Design the housing in which an inverter's power chokes are potted. It hangs on the back of the sealed case, outdoors, in air that fans blow upward. It must shed about 33 W into air of 45 °C or more, and weighs about 3.7 kg filled.

The datum is the centre of its open mouth, which lies on the case's back; y runs away from the case, z up.

- Contents: two ring chokes 70 mm across and 61 high, or three 41 high, stacked on an upright axis at y = 44. Spacers of 2 mm lie between them and at both ends; 2 mm silicone pads hold them off the metal.
- Case: 4.5 mm holes at x ±47, z ±45.
- Flat plates close both ends before pouring; 3.4 mm holes at x ±43.5, y 4.5 and x ±30, y 74.
- A lead collar, 78.4 wide and 2 thick, slides in endwise, its face at y = 3.5.

Room: 106 wide, 101 deep, 145 high. Behind some of the housings a wall anchor's hexagon head, 13 mm across flats, leaves only 94 of that depth; it sits at x 44 or −44, z −52, and up to 5 mm to either side. We need 150,000 a year.

One constant section serves both sets of chokes, so the shell is sawn from a 6063-T6 extrusion and tapped. The taller stack sets its length: 3 × 41 + 4 × 2 = 131 mm, in 132.

The 76 mm bore leaves 3 mm round the chokes for pads and resin. Its bottom is flattened at 80.7 mm from the mouth, which squeezes the 2 mm pad there by 0.3 mm. Walls are 3 mm.

The fins run along the extrusion, and so with the rising air. There are nineteen, 2 mm thick, with 254 mm of height between them: 254 × 2 × 132 mm gives 0.067 m² of surface. The fins at 45° end at y = 86, short of the anchor heads, and those nearer the middle pass beside them.

Flanges 8 mm thick give the M4 screws from inside the case 8 mm of thread. Grooves 1.5 mm deep and 2.3 mm wide guide the collar with 0.3 mm of play. Each end has four M3 threads 8 mm deep, two in the flanges and two in bosses on the sloping fins.

The model, in CadQuery:

```python
"""Choke shell."""

from math import cos, radians, sin
import cadquery as cq

COVER_T = 2
FLANGE_Y = 5.5
FOAM_GAP = FLANGE_Y - COVER_T
SHELL_L = 132
SHELL_W = 104
SHELL_H = 95
SHELL_BORE, SHELL_WALL, SHELL_AXIS, SHELL_FLANGE, SHELL_FIN = 76, 3, 44, 8, 2
SHELL_SCREWS = [(x, z) for x in (-47, 47) for z in (-45, 45)]
SHELL_BOSS_R = 42.5
END_TAP = 8
END_SCREWS = [(s * u, v) for u, v in ((43.5, SHELL_FLANGE / 2 + 0.5), (SHELL_BOSS_R * cos(radians(45)), SHELL_AXIS + SHELL_BOSS_R * sin(radians(45)))) for s in (-1, 1)]
WOUND_OD = 70
PAD_T = 2
PAD_SQUEEZE = 0.3
PAD_V = SHELL_AXIS + WOUND_OD / 2 - PAD_SQUEEZE
COLLAR_T = 2
COLLAR_GROOVE = 1.5
COLLAR_PLAY = 0.3
STAND = (True, False, True)


def end_plane():
    return cq.Workplane("XY", origin=(0, 0, -SHELL_L / 2))


def trough(width):
    """A round-bottomed bar about the chokes' axis, from y = 0."""
    return (
        end_plane()
        .moveTo(-width / 2, 0)
        .lineTo(-width / 2, SHELL_AXIS)
        .threePointArc((0, SHELL_AXIS + width / 2), (width / 2, SHELL_AXIS))
        .lineTo(width / 2, 0)
        .close()
        .extrude(SHELL_L)
    )


def shell_room():
    return trough(SHELL_BORE).intersect(
        cq.Workplane("XY").box(SHELL_BORE + 2, PAD_V + PAD_T, SHELL_L, centered=STAND)
    )


def shell_extrusion():
    """The finned extrusion; its mouth and flanges lie on y = 0."""
    body = trough(SHELL_BORE + 2 * SHELL_WALL)
    flange = cq.Workplane("XY").box(SHELL_W, SHELL_FLANGE, SHELL_L, centered=STAND).edges("|Z").fillet(1)
    body = body.union(flange)
    body = body.union(
        end_plane()
        .pushPoints([(0, SHELL_AXIS - 9 * k) for k in range(4)])
        .slot2D(SHELL_W, SHELL_FIN)
        .extrude(SHELL_L)
    )
    for angle in range(15, 180, 15):
        c, s = cos(radians(angle)), sin(radians(angle))
        reach = min(SHELL_W / 2 / abs(c), (SHELL_H - SHELL_AXIS) / s, 60) - 0.5
        body = body.union(
            end_plane()
            .pushPoints([(reach / 2 * c, SHELL_AXIS + reach / 2 * s)])
            .slot2D(reach, SHELL_FIN, angle)
            .extrude(SHELL_L)
        )
    body = body.union(end_plane().pushPoints(END_SCREWS[2:]).circle(3.5).extrude(SHELL_L))
    groove = (
        cq.Workplane("XY")
        .box(SHELL_BORE + 2 * COLLAR_GROOVE, COLLAR_T + COLLAR_PLAY, SHELL_L, centered=STAND)
        .translate((0, FOAM_GAP - COLLAR_PLAY, 0))
    )
    return body.cut(shell_room()).cut(groove)


shell = shell_extrusion()
for z in (-SHELL_L / 2, SHELL_L / 2 - END_TAP):
    shell = shell.cut(
        cq.Workplane("XY", origin=(0, 0, z)).pushPoints(END_SCREWS).circle(1.5).extrude(END_TAP)
    )
shell = shell.cut(cq.Workplane("XZ").pushPoints(SHELL_SCREWS).circle(2).extrude(-SHELL_FLANGE))

result = shell
```
